When a robot has turned nearly half a circle to either side, a steel lug on its column picks up a loose steel slider of 0.23 kg and pushes it along to its end stop; this piece softens the knock between the two, from either side. The lug's tip is 24 mm wide and 20 mm thick, with straight sides for its last 18 mm, and measured upward from its lower end the slider's post reaches 14 mm, while the slider's track lies 5.9 mm below that end. They meet at 0.7 m/s in oil and coolant mist, and in a run-in at full speed and reach about 48 kN passes through the contact, at which the lug bends and is then changed; 1,000 are needed a year.

The everyday knock is small: ½ × 0.23 × 0.7² = 0.06 J. Picking the slider up within 1 mm takes about 60 N, so a few millimetres of rubber are enough. In a run-in the rubber is squeezed flat at 48,000 / (14 × 20) = 171 MPa, so it is crushed, and is replaced together with the bent lug.

The piece is a U-shaped shoe. It has 4 mm on both sides of the tip, because the slider can come from either direction, and 3 mm underneath, which ties the two sides together and still leaves 2.9 mm over the track. The sides reach 18 mm up, past the top of the slider's post, so no bare steel is struck. It is as thick as the lug, 20 mm.

NBR stands oil. The outline is the same all through, so the shoe is cut from 20 mm slab by water jet and needs no mould. A laser would char rubber this thick, and NBR gives off poisonous fumes when it burns. It is glued on, and can be cut off and replaced.

CAD program (CadQuery, mm):

```python
"""Lug buffer. A shoe of hard rubber round the lug's tip, which takes the knock as it picks up the slider.

y points down, and the lug's lower end is at y = 93."""

import cadquery as cq

LUG_THICK = 20
LUG_HEAD = (86, 44)
LUG_BLADE = (36, 24, 71)
LUG_TIP, LUG_SHOE = LUG_HEAD[1] / 2 + LUG_BLADE[2], (4, 3, 18)  # its buffer: thick beside and under the tip, and how far it reaches up

(side, under, up), tip = LUG_SHOE, LUG_BLADE[1]

result = (
    cq.Workplane("XY")
    .center(0, LUG_TIP + (under - up) / 2)
    .rect(tip + 2 * side, up + under)
    .extrude(LUG_THICK)
    .edges("|Z")
    .fillet(1.5)
    .cut(cq.Workplane("XY").center(0, LUG_TIP - up).rect(tip, 2 * up).extrude(LUG_THICK))
)
```
